We need the front face of a driverless tow tractor's bumper, 250 a year. It takes the first blow if the truck meets a wall with a full train at 0.3 m/s, about 28 kN, and it shields a laser scanner. In the truck's datum the scanner's body fills x = -353 to -247, 51 mm to either side of the centre plane, and it looks out about 185 mm above the floor.

The bumper's back plate stands at x = -182 to -172 and is 520 mm wide; a closing plate lies on top, with its underside at 152 mm; the scanner's body stands up through an opening in it that begins at x = -356. All of it passes through an opening 554 mm wide in the truck's skirt. Keep 30 mm off the floor, and don't reach beyond x = -400.

A curved band turns a blow at any angle toward its ends, and it has no corner to catch on racks or people. I roll it from one strip of 6 mm S235 to an outer radius of 280 mm. The arc spans 140° and runs out in short straight ends, 269 mm either side of the middle. That leaves 8 mm to the skirt's opening and lets the ends lie against the edges of the back plate.

The nose comes to x = -375, so about 15 mm remain between band and scanner for a dent. The closing plate, which is pushed back with the band, leaves only 3 mm. Truck and load, 6.1 t, bring 274 J at 0.3 m/s, and 28 kN takes 10 mm to stop them, so as drawn the plate strikes the scanner. Before the bumper is made, the front edge of the plate's opening must move 10 mm forward, to x = -366: that leaves 13 mm, and the plate still covers the band's upper edge. The band runs from 35 to 152 mm high. It clears the floor, carries the closing plate on its upper edge, and stays well below the scanner's view.

The blank is laser-cut, with a slot of 28 x 46 mm at the nose, then rolled, welded to the closing plate and powder-coated. How far 28 kN dents it is to be tested.

The part in OpenSCAD (millimetres):

```openscad
// Bumper band.

$fn = 96;

CLEARANCE = 35;
NOSE_X = -172;
BUMPER_R = 280;
BUMPER_X = -375;
BUMPER_TOP = 158;
BUMPER_T = 6;

ARC_STEPS = 280;

function arc(centre, r, from, to) =
    [for (k = [0 : ARC_STEPS])
        let (a = from + (to - from) * k / ARC_STEPS)
        [centre + r * cos(a), r * sin(a)]];

module oblong(u0, u1, v0, v1, r) {
    translate([u0 + r, v0 + r])
        offset(r = r)
            square([u1 - u0 - 2 * r, v1 - v0 - 2 * r]);
}

module front(x) {
    translate([x, 0, 0])
        rotate([90, 0, 90])
            children();
}

// The band's section: one arc between two short straight ends, cut square.
module bumper_section() {
    sweep = 70;
    centre = BUMPER_X + BUMPER_R;
    tip = centre - BUMPER_R / cos(sweep);
    x = NOSE_X - 3;
    y = (x - tip) / tan(sweep);
    inner_x = x + BUMPER_T * cos(sweep);
    inner_y = y - BUMPER_T * sin(sweep);

    polygon(concat(
        [[x, y]],
        arc(centre, BUMPER_R, 180 - sweep, 180 + sweep),
        [[x, -y], [inner_x, -inner_y]],
        arc(centre, BUMPER_R - BUMPER_T, 180 + sweep, 180 - sweep),
        [[inner_x, inner_y]]
    ));
}

difference() {
    translate([0, 0, CLEARANCE])
        linear_extrude(height = BUMPER_TOP - BUMPER_T - CLEARANCE)
            bumper_section();

    front(BUMPER_X - 5)
        linear_extrude(height = 20)
            oblong(-14, 14, 82, 128, 5);
}
```
